This lid closes a drone battery from below, carries its cells and holds the whole pack in the aircraft, so it must meet UL 94 V-0 and resist a 10 N upward pull. With the datum at the middle of the bay's flat floor and y aft, the case above is 40 × 84 mm outside with 2 mm corners and 1 mm walls, and its roof is 39 mm up inside, where a stack of pouch cells 36 × 75 × 34.5 mm needs 2 mm to swell. The pack is set down 13 mm aft and slid forward under four fixed lips, 8 mm long and centred at y −28 and 28 on each side, whose undersides are 2.1 mm above the floor and whose edges stand 20.3 mm from the middle, with bay walls at 22.5 mm; the yearly need is 10,000.

The lid is a floor, a locator for the weld and the pack's anchor in one. It is injection-moulded in PC-ABS V0, like material to a case it can be welded to.

- **Edge.** A flat 1 mm thick runs round at 40 × 84 mm for the case's rim. A plain flat would spread the ultrasonic weld's energy over the rim's whole 1 mm and melt it unevenly. So an energy director, a pointed ridge 0.6 mm wide and 0.3 mm high, runs all round, 0.5 mm in from the edge and thus under the middle of the rim, to melt into the seam.
- **Bed.** The middle rises to 2.2 mm and fits inside the case with 0.1 mm a side, so the halves find each other before welding. It is hollowed by 1.2 mm from below, which keeps the wall at 1 mm and makes the floor a stiff tray. The cells then end at 36.7 mm, with 2.3 mm to swell.
- **Ears.** Four ears, 8 mm long and 1.8 mm thick, reach 22.2 mm from the middle. They lie 1.9 mm under the lips with 0.3 mm of play above and beside them. Each joins the edge through a root only 1 mm thick. At 2.5 N each, 1.25 mm from the root, bending is 3.1 / 1.33 = 2.3 MPa.
- **Lead-in.** Each ear's front corner is cut back 1 × 1.5 mm, to enter under its lip.

The model, in CadQuery:

```python
"""Battery lid. It closes the case from below and carries the four ears; the cells' raised bed stiffens it and locates it for the ultrasonic weld."""

import cadquery as cq

DRAFT = 1
BATTERY_L = 84
BATTERY_W = 40
CASE_WALL = 1
CELL_BED = 2.2
EAR_Y = 28
EAR_L = 8
EAR_OUT = 2.2
EAR_T = 1.8
WELD_RIDGE_H = 0.3
WELD_RIDGE_W = 0.6


def case_plan(wall, corner):
    """The battery case's outline at its rim, which stands on the lid."""
    return (
        cq.Sketch()
        .rect(BATTERY_W - 2 * wall, BATTERY_L - 2 * wall)
        .vertices()
        .fillet(corner)
        .reset()
    )


def lid_recess():
    return (
        cq.Workplane("XY")
        .placeSketch(case_plan(2 * CASE_WALL + 0.2, 0.6))
        .extrude(CELL_BED - CASE_WALL, taper=10)
    )


def weld_ridge():
    """The energy director under the middle of the case's rim. It melts into the seam."""
    rim = (
        cq.Workplane("XY", origin=(0, 0, CASE_WALL))
        .rect(BATTERY_W - CASE_WALL - 2 * 1.5, BATTERY_L - CASE_WALL - 2 * 1.5)
        .offset2D(1.5)
    )
    return (
        cq.Workplane("XZ", origin=((BATTERY_W - CASE_WALL) / 2, 0, CASE_WALL))
        .polyline([(-WELD_RIDGE_W / 2, 0), (WELD_RIDGE_W / 2, 0), (0, WELD_RIDGE_H)])
        .close()
        .sweep(rim, transition="transformed")
    )


def ear():
    root, tip = BATTERY_W / 2 + 0.1, BATTERY_W / 2 + EAR_OUT
    foot = cq.Workplane("XY").center(root, 0).rect(2, EAR_L).extrude(CASE_WALL, taper=DRAFT)
    return (
        cq.Workplane("XY")
        .polyline([
            (root, -EAR_L / 2),
            (tip - 1, -EAR_L / 2),
            (tip, 1.5 - EAR_L / 2),
            (tip, EAR_L / 2),
            (root, EAR_L / 2),
        ])
        .close()
        .extrude(EAR_T, taper=DRAFT)
        .union(foot)
    )


bed = (
    cq.Workplane("XY", origin=(0, 0, CASE_WALL))
    .placeSketch(case_plan(CASE_WALL + 0.1, 1.2))
    .extrude(CELL_BED - CASE_WALL, taper=2)
)
lid = (
    cq.Workplane("XY")
    .placeSketch(case_plan(0, 2))
    .extrude(CASE_WALL, taper=DRAFT)
    .union(bed)
    .cut(lid_recess())
)
for y in (EAR_Y, -EAR_Y):
    right_ear = ear().translate((0, y, 0))
    lid = lid.union(right_ear).union(right_ear.mirror("YZ"))
lid = lid.union(weld_ridge())

result = lid
```
